One sliding piece must turn a crank's rotation into the swing of both arms of a dancing toy. Heights are from the crank's axis, depths backward from its rear face.

- Crank: acetal pin, 2.6 mm thick, 3 mm long, 4 mm off the axis, 31 rpm.
- Guides: four ABS posts of 4.6 mm, 11.5 mm either side of the middle, at heights 8 and 23 mm. Ledges and screw heads, 7 mm across, leave a gap from 0.2 to 2.3 mm deep round them.
- Legs' yoke: slides at the same depth below this one, and rises to 7.5 mm under the crank's axis while this one is at its lowest.
- Arm levers: one each side, turning about a crosswise axis at height 18.5 mm and depth 9.1 mm. Each has a 3 mm acetal pin 7 mm in front of that axis, free from 17.4 to 21.3 mm off the middle. It swings 35 degrees up and down.
- An arm forced by hand puts 21 N on its pin, and the pin must not jump out.
- 200,000 a year.

As the levers swing, their pins' centres move between 2.1 and 3.4 mm deep, so a flat plate in the guides' gap would lose them at the ends. The yoke is a 1.8 mm plate with a fork 4 mm deep behind it on each side. The fork's 3.2 mm slot is open outward and lets the pin move in depth as the lever swings.

PA6 is tough, and unlike the acetal pins that rub on it. The mould forms plate, forks and ribs together.

A cross slot, 2.8 mm wide, takes the crank's pin and gives an 8 mm stroke. Each post has its own slot, 8 + 4.6 + 0.4 = 13 mm long. That leaves a 2 mm web between upper and lower slots, which ties in the fork; one long slot would let the strip beside it bend away from the lever. A rib 2.4 mm high backs each fork for the same reason. Guides 15 mm apart in height keep the yoke from tilting when only one arm is forced.

The model, in CadQuery:

```python
"""Arm yoke. Drawn at the bottom of its stroke; a fork at each side takes a shoulder lever's pin.
Here y is up, with the crank's axis at y = 118, and z points forward from the plate's rear face, which lies 2.1 mm behind the crank's.
A rib backs each fork, and the web between two posts' slots ties it in, so that it keeps the pin while an arm is clicked round by hand."""

import math
import cadquery as cq

LEFT = 1
RIGHT = -1
PLAY = 0.2
BOSS = 4.6
SHOULDER_Z = 136.5
MODULE = 0.5
CRANK_TEETH = (20, 40)  # the arms swing at half the legs' pace
LEG_CRANK_Z = 103
CRANK_PIN = 2.6
ARM_THROW = 4
ARM_LEVER = 7
LEVER_PIN = 3
YOKE_T = 1.8
YOKE_RIM = 2
FORK_DEPTH, FORK_RIB = 4, (16, 1.2, 2.4)  # how far the arm yoke's forks stand behind it; x, width and height of the rib that backs each
GUIDE_X = 11.5
ARM_GUIDES = (126, 141)
LEVER_X = 21.3
ARM_CRANK_Z = LEG_CRANK_Z + MODULE * sum(CRANK_TEETH) / 2
ARM_PIN = (-math.sqrt(ARM_LEVER**2 - ARM_THROW**2), SHOULDER_Z - ARM_THROW)


def pair(spots):
    return [(side * x, z) for x, z in spots for side in (LEFT, RIGHT)]


def both(half):
    """An outline from its left half."""
    return [*half, *((-x, z) for x, z in reversed(half))]


def guide_slots(posts, shift, rim=0.0):
    """The slots that run on the gearbox's posts, or the lobes round them; they reach past the posts by the stroke, and their ends clear it by the running play."""
    length = posts[1] - posts[0] + abs(shift) + BOSS + 2 * PLAY
    return (
        cq.Workplane("XY")
        .pushPoints(pair([(GUIDE_X, (sum(posts) + shift) / 2)]))
        .slot2D(length + 2 * rim, BOSS + 0.15 + 2 * rim, 90)
        .extrude(YOKE_T)
    )


crank, fork, (rib_x, rib_width, rib_height) = ARM_CRANK_Z - ARM_THROW, ARM_PIN[1], FORK_RIB
low, high = ARM_GUIDES[0] - 2 * ARM_THROW, ARM_GUIDES[1]

yoke = (
    cq.Workplane("XY")
    .polyline(both([(LEVER_X - 0.3, fork + 4.2), (LEVER_X - 0.3, fork - 4.2), (GUIDE_X + 3, fork - 7.5), (GUIDE_X + 1, crank + 1), (7, crank - 3.2)]))
    .close()
    .extrude(YOKE_T)
    .edges("|Z and (<X or >X)")
    .fillet(1)
    .edges("|Z and <Y")
    .fillet(3)
    .union(guide_slots(ARM_GUIDES, -2 * ARM_THROW, YOKE_RIM))
)
for post in ARM_GUIDES:
    yoke = yoke.cut(guide_slots((post, post), -2 * ARM_THROW))
crank_slot = (
    cq.Workplane("XY", origin=(0, crank, 0))
    .slot2D(2 * ARM_THROW + CRANK_PIN + 1, CRANK_PIN + PLAY)
    .extrude(YOKE_T)
)
ribs = (
    cq.Workplane("XY", origin=(0, 0, -rib_height))
    .pushPoints(pair([(rib_x, (low + high) / 2)]))
    .rect(rib_width, high - low)
    .extrude(rib_height + YOKE_T)
)
forks = (
    cq.Workplane("XY")
    .pushPoints(pair([(LEVER_X - 3.1, fork)]))
    .rect(5.6, 6.4)
    .extrude(-FORK_DEPTH)
)
pin_slots = (
    cq.Workplane("XY")
    .pushPoints(pair([(LEVER_X - 1.3, fork)]))
    .rect(6, LEVER_PIN + PLAY)
    .extrude(5, both=True)
)

result = yoke.cut(crank_slot).union(ribs).union(forks).cut(pin_slots)
```
